- Closes the lower nose of a tracked snow vehicle and turns snow away from the chassis ends.
- Datum: centreline, ground, and the front faces of two chassis cross tubes, which lie in one upright plane.
- Fixing points: ±45 mm, at 354 and 604 mm height. The tubes have 2 mm walls and 5.5 mm holes; screws are driven forward from behind.
- The fascia above ends at about 625 mm height.
- The tracks reach 324 mm ahead of the datum plane, and must meet obstacles first. When steered, they come to 392 mm from the centreline.
- Load: ploughing drifted snow at 4.7 m/s, about 0.5 kN over the whole face.
- −40 °C and sunlight.
- Quantity: one.

The tracks strike a wall or a bank first, so this is a snow shield and not a crash beam. They don't guard it from everything: straight ahead they stand 1190 mm apart, and a narrower block of ice over 342 mm high hits the bumper first and can break it. Such blocks must be driven round. One piece can't carry the cost of a mould, so it is printed in PA12 powder.

The skin is 3 mm thick and made of flat facets. The creases between them stiffen it, where a plain sheet would drum. It is about 570 mm wide and reaches 148 mm ahead of the tubes, well behind the tracks' front and clear of them at full lock.

Four 16 mm bosses run from the skin back to the cross tubes. The upper pair is about 140 mm long, the lower pair about 35 mm. Snow pushes them against the steel with some 125 N each, so the screws only locate the bumper and don't hold the load. Their pilot holes are 3.8 mm wide and 16 mm deep.

The upper edge leaves a narrow seam to the fascia. Three pairs of windows pierce the skin.

CAD program (build123d, mm):

```python
"""Bumper. x points to the vehicle's left, y to its rear and z up from the ground; the cross tubes' front faces lie at y = -1136."""

import math
from build123d import *

RAIL_Z = 350
UPPER_RAIL_Z = 600
RAIL_END = 1136
TIE_BOLT_X = 45
PANEL_WALL = 3
SEAM = 1.2
LAMP_FACE = Plane((248, -1228, 897), (0.92, 0.39, 0), (0.39, -0.92, 0.2))
LAMP_MOUTH, LAMP_DEPTH = ((20, -10), (232, 34), (240, -52), (42, -118), (8, -72)), 22
LAMP_FLOOR = ((28, -20), (222, 22), (228, -46), (48, -106), (20, -68))
GRILLE_Y = -1195
NOSE = {
    "s0": (0, -1150, 936), "s1": (128, -1150, 936), "b0": (0, -1165, 884), "b1": (131, -1165, 884), "b2": (0, -1214, 846), "b3": (142, -1214, 846),
    "g0": (0, GRILLE_Y, 836), "g1": (156, GRILLE_Y, 836), "g2": (128, GRILLE_Y, 645), "g3": (0, GRILLE_Y, 645),
    "c0": (0, -1284, 625), "c2": (194, -1284, 625), "c3": (166, -1258, 712), "c4": (248, -1250, 627), "q2": (280, -1258, 716), "q3": (298, -1180, 735), "r0": (285, -1168, 632),
    "d0": (0, -1277, 588), "d1": (183, -1277, 588), "e0": (0, -1250, 578), "e1": (196, -1250, 570),
    "h0": (0, -1256, 558), "h1": (88, -1256, 558), "h2": (132, -1240, 511), "h3": (85, -1208, 415), "h4": (0, -1208, 415),
    "x0": (0, -1243, 548), "x1": (82, -1243, 548), "x2": (119, -1229, 511), "x3": (78, -1202, 427), "x4": (0, -1202, 427), "y0": (188, -1192, 512),
    "m1": (165, -1202, 465), "f0": (0, -1168, 342), "f1": (90, -1168, 342), "r1": (232, -1155, 495), "r2": (116, -1153, 342),
    **{name: tuple(LAMP_FACE.from_local_coords(p)) for name, p in {"p0": (0, 0), "p1": (275, 56), "p3": (325, -55), "p4": (-45, -155)}.items()},
    **{f"l{k}": tuple(LAMP_FACE.from_local_coords(p)) for k, p in enumerate(LAMP_MOUTH)},
    **{f"j{k}": tuple(LAMP_FACE.from_local_coords((*p, -LAMP_DEPTH))) for k, p in enumerate(LAMP_FLOOR)},
    "v0": (503, -1102, 942), "v1": (547, -1072, 932), "v2": (544, -1102, 860),
    "p2": (254, -1190, 935), "w0": (303, -1126, 961), "w1": (349, -860, 1027), "w2": (407, -581, 1057),
    "k0": (490, -1085, 970), "k1": (508, -800, 1026), "k2": (536, -581, 1062), "t0": (556, -1070, 938), "t1": (586, -800, 975), "t2": (592, -612, 985),
    "a0": (612, -1088, 852), "a1": (638, -805, 886), "a2": (636, -670, 838), "a3": (630, -605, 784), "a4": (610, -535, 670),
    "i0": (585, -1066, 842), "i1": (612, -808, 876), "i2": (610, -674, 828), "i3": (604, -612, 776), "i4": (586, -545, 670),
    "n0": (558, -581, 1077), "n1": (554, -334, 900), "n2": (554, -334, 670), "o0": (578, -588, 1050), "o1": (580, -360, 888), "o2": (580, -362, 670),
}
FASCIA = ["g0 g1 g2 g3", "s0 s1 b1 b0", "b0 b1 b3 b2", "b2 b3 g1 g0", "s1 p0 b1", "b1 p0 b3", "b3 p0 g1", "g1 p0 p4", "g1 p4 c3", "g1 c3 g2", "p4 c2 c3", "c3 c2 g2", "g2 c2 c0 g3", "p4 q2 c4 c2", "q2 q3 r0 c4"]
BUMPER = ["c0 c2 d1 d0", "d0 d1 e1 e0", "c2 c4 e1 d1", "e0 e1 h1 h0", "e1 h2 h1", "h0 h1 x1 x0", "h1 h2 x2 x1", "h2 h3 x3 x2", "h3 h4 x4 x3", "x0 x1 x2 x3 x4",
          "e1 m1 h2", "h2 m1 h3", "m1 f1 h3", "h3 f1 f0 h4", "c4 r0 r1 e1", "e1 r1 y0", "r1 m1 y0", "m1 e1 y0", "m1 r1 r2 f1"]
LAMP_POD = ["p0 p1 l1 l0", "p1 p3 l2 l1", "p3 p4 l3 l2", "p4 l4 l3", "p4 p0 l0 l4", "l0 l1 j1 j0", "l1 l2 j2 j1", "l2 l3 j3 j2", "l3 l4 j4 j3", "l4 l0 j0 j4", "j0 j1 j2 j3 j4",
            "p0 p2 k0 p1", "p2 w0 k0", "p1 k0 t0", "p1 t0 v1 v0", "t0 p3 v2 v1", "p3 p1 v0 v2", "v0 v1 v2", "p3 t0 a0", "p4 p3 a0 q2", "q2 a0 i0 q3"]
WING = ["w0 k0 k1 w1", "w1 k1 k2 w2", "k0 t0 t1 k1", "k1 t1 t2 k2", "t0 a0 a1 t1", "t1 a1 a2 t2", "a0 i0 i1 a1", "a1 i1 i2 a2"]
FRONT_FLARE = ["k2 n0 o0", "k2 o0 t2", "n0 n1 o1 o0", "n1 n2 o2 o1", "o0 o1 t2", "t2 o1 a3 a2", "o1 o2 a4 a3", "a2 i2 i3 a3", "a3 i3 i4 a4"]
BUMPER_VENTS = (((12, 368, 5), (52, 368, 5), (52, 403, 5), (12, 403, 5)), ((100, 412, 2), (140, 440, 2), (101, 372, 2)), ((122, 553, 2), (168, 558, 2), (135, 528, 2)))
Y = Vector(0, 1, 0)
ADD = Mode.ADD
CUT = Mode.SUBTRACT
BOTH = (1, -1)


def polygon(corners):
    """A face through corners (u, v) or (u, v, radius)."""
    if sum(a[0] * b[1] - a[1] * b[0] for a, b in zip(corners, [*corners[1:], corners[0]])) < 0:
        corners = corners[::-1]
    points, runs, edges = [Vector(c[0], c[1]) for c in corners], [], []
    for k, corner in enumerate(corners):
        p, radius = points[k], corner[2] if len(corner) > 2 else 0
        back, on = (points[k - 1] - p).normalized(), (points[(k + 1) % len(points)] - p).normalized()
        half = math.radians(back.get_angle(on)) / 2
        middle = p + (back + on).normalized() * (radius / math.sin(half) - radius) if radius else None
        runs.append((p + back * (radius / math.tan(half)), middle, p + on * (radius / math.tan(half))))
    for (start, middle, end), after in zip(runs, [*runs[1:], runs[0]]):
        if middle is not None:
            edges.append(Edge.make_three_point_arc(start, middle, end))
        if (after[0] - end).length > 1e-6:
            edges.append(Edge.make_line(end, after[0]))
    return Face(Wire(edges))


def sketch(plane, outline=None, holes=(), windows=()):
    """An outline (corners, or a diameter) less its holes (u, v, diameter) and windows."""
    with BuildSketch(plane) as drawn:
        if isinstance(outline, (int, float)):
            Circle(outline / 2)
        else:
            add(polygon(outline))
        for window in windows:
            add(polygon(window), mode=CUT)
        for u, v, d in holes:
            with Locations((u, v)):
                Circle(d / 2, mode=CUT)
    return drawn.sketch


def prism(axis, low, high, outline, holes=(), windows=(), mode=ADD):
    """Extrudes an outline from low to high. Its u, v are y, z along "x"; x, z along "y"; x, y along "z"."""
    plane = {"x": Plane.YZ.offset(low), "y": Plane.XZ.offset(-high), "z": Plane.XY.offset(low)}[axis]
    extrude(sketch(plane, outline, holes, windows), high - low, dir=plane.z_dir, mode=mode)


def stud(d, start, end, mode=ADD):
    """A cylinder between two points."""
    way = Vector(end) - Vector(start)
    extrude(sketch(Plane(Vector(start), z_dir=way), d), way.length, dir=way.normalized(), mode=mode)


def facets(corners, faces, wall, outward, only=None, seam=0.0):
    """A faceted shell. corners: named points of its outer face; faces: the names round each facet, the first of which looks toward outward.
    only: the facets of one panel that is cut from the shell, with a gap of seam round it."""
    points = {name: Vector(p) for name, p in corners.items()}
    fan = lambda names: [(f[0], f[k], f[k + 1]) for f in map(str.split, names) for k in range(1, len(f) - 1)]
    normal = lambda t: (points[t[1]] - points[t[0]]).cross(points[t[2]] - points[t[0]]).normalized()
    sides = lambda t: [(t[0], t[1]), (t[1], t[2]), (t[2], t[0])]
    first, *left = fan(faces)
    done = [first if normal(first).dot(Vector(outward)) > 0 else first[::-1]]
    for t in done:  # neighbours are turned the same way round
        for other in [o for o in left if len(set(o) & set(t)) == 2]:
            left.remove(other)
            done.append(other[::-1] if set(sides(other)) & set(sides(t)) else other)
    panel = [t for t in done if t in fan(only or faces) or t[::-1] in fan(only or faces)]
    edges = [s for t in panel for s in sides(t)]
    rim = {(a, b): normal(t).cross(points[b] - points[a]).normalized() for t in panel for a, b in sides(t) if (b, a) not in edges}
    outer, inner = {}, {}
    for name in {n for t in panel for n in t}:  # each inner corner lies one wall under all the facets that meet there
        normals, shift = [normal(t) for t in done if name in t], Vector()
        for _ in range(60):
            shift += sum((n * (wall - n.dot(shift)) for n in normals), Vector()) / len(normals)
        outer[name] = points[name] + sum((inward for edge, inward in rim.items() if name in edge), Vector()) * seam / 2
        inner[name] = outer[name] - shift
    triangles = [*([outer[n] for n in t] for t in panel), *([inner[n] for n in t[::-1]] for t in panel),
                 *(t for a, b in rim for t in ((outer[b], outer[a], inner[a]), (outer[b], inner[a], inner[b])))]
    return Solid(Shell([Face(Wire.make_polygon(t)) for t in triangles])).fix()


def with_mirror(corners, faces):
    """Both halves of a shell from its left half."""
    twin = lambda name: name + "'" if corners[name][0] else name
    return {**corners, **{twin(n): (-x, y, z) for n, (x, y, z) in corners.items()}}, [*faces, *(" ".join(map(twin, f.split())) for f in faces)]


def boss(shell, foot, way, d=16):
    """A screw boss from foot along way to the inside of a shell, with a pilot hole for a 4.8 mm tapping screw."""
    post = Solid.make_cylinder(d / 2, 200, Plane(Vector(foot), z_dir=way)).cut(shell)
    add(min(post.solids(), key=lambda s: (s.center() - Vector(foot)).length))
    stud(3.8, foot, Vector(foot) + Vector(way) * 16, CUT)


def nose_panel(faces, whole=False):
    corners, skin = with_mirror(NOSE, [*FASCIA, *BUMPER, *LAMP_POD, *WING, *FRONT_FLARE])
    return facets(corners, skin, PANEL_WALL, -Y, with_mirror(NOSE, faces)[1] if whole else faces, SEAM)


def bumper_bolts():
    return [(side * TIE_BOLT_X, z + 4) for z in (RAIL_Z, UPPER_RAIL_Z) for side in BOTH]


shell = nose_panel(BUMPER, True)
with BuildPart() as part:
    add(shell)
    for vent in BUMPER_VENTS:
        for side in BOTH:
            prism("y", -1300, -RAIL_END, [(side * x, z, r) for x, z, r in vent], mode=CUT)
    for x, z in bumper_bolts():
        boss(shell, (x, -RAIL_END, z), -Y)

result = part.part
```
